A wheeled steel hoist frame needs cross members at its rear, at two heights. Measured from the floor, the lower one is centred at 87 mm and joins two base rails, each 50 mm high. The upper is centred at 1,275 mm and joins two posts 70 mm square. In both places the faces to be joined are 1,260 mm apart, and the members' centre line lies 35 mm in front of the rails' rear ends.

They keep the frame square when somebody pushes it sideways with 300 N at the top, 2.39 m up. Allow 100 N m of bending in the frame's plane at each end. The joints are permanent, and the frame is coated after joining. It stands in a dry laboratory. One design should serve both heights; we need 40 a year.

The gap fixes the length at 1,260 mm, and one piece has to suit a 50 mm rail as well as a 70 mm post. A 70 × 50 × 2.5 mm tube in S235, laid flat, does both: its 50 mm side matches the rail's height, and its 70 mm width ends flush with the rails' rear ends.

For bending in the frame's plane, the section has a modulus of about 9,000 mm³, so 100 N m gives 11 MPa. Strength would allow less, but the broad end gives a long weld round the joint, and 2.5 mm is easy to weld without burning through.

The tube is sawn square and welded in. That closes both ends, so a 5 mm hole in the underside, 40 mm from one end, lets the hot air out. It is drilled in a jig before welding. Nothing else is machined.

The model, in build123d:

```python
"""Rear tie, drawn along Z from the middle of one end; its underside, with the vent hole, faces -Y."""

from collections import namedtuple
from build123d import *

Y = Vector(0, 1, 0)
Drilling = namedtuple("Drilling", "at along d depth kind through head sink pitch")


def plain(at, along, d, depth, head=0, sink=0, through=True):
    """A drilled hole; with head and sink it is counterbored, with head alone countersunk."""
    return Drilling(Vector(at), along, d, depth, "drill", through, head, sink, 0)


GANTRY_W = 1400
POST, BEAM_H = 70, 50
BEAM_WALL = 2.5
TIE_L = GANTRY_W - 2 * POST
VENT_HOLES = [plain((0, -BEAM_H / 2, 40), Y, 5, BEAM_WALL)]


def pilot(hole):
    """Diameter and depth of the drill that goes ahead of the tap, reamer or boring head."""
    d = {"tap": hole.d - hole.pitch, "ream": round(hole.d - 0.2, 1), "bore": round(hole.d - 0.5, 1), "drill": hole.d}[hole.kind]
    return round(d, 2), hole.depth + (0 if hole.through else {"tap": 2 * hole.pitch, "ream": 0.5, "drill": 0}[hole.kind])


def drill(holes):
    """Cuts a list of holes in the piece that is being built."""
    cutters = []
    for h in holes:
        core, deep = pilot(h)
        mouth = [(h.head / 2, 0), (h.head / 2, h.sink), (h.d / 2, h.sink)] if h.sink else [(h.head / 2, 0), (h.d / 2, (h.head - h.d) / 2)] if h.head else [(h.d / 2, 0)]
        floor = [(0, h.depth)] if h.through else [(core / 2, h.depth), (core / 2, deep), (0, deep + 0.3 * core)]
        points = [(r, 0, z) for r, z in dict.fromkeys([(0, 0), *mouth, (h.d / 2, h.depth), *floor])]
        cutters.append(Plane(h.at, z_dir=h.along).location * Solid.revolve(Face(Wire.make_polygon(points)), 360, Axis.Z))
    if cutters:
        add(cutters, mode=Mode.SUBTRACT)


w = POST
h = BEAM_H
wall = BEAM_WALL
length = TIE_L
holes = VENT_HOLES
start = 0

with BuildPart() as part:
    with BuildSketch(Plane.XY.offset(start)):
        RectangleRounded(w, h, 2 * wall)
        RectangleRounded(w - 2 * wall, h - 2 * wall, wall, mode=Mode.SUBTRACT)
    extrude(amount=length)
    drill(holes)

result = part.part
```
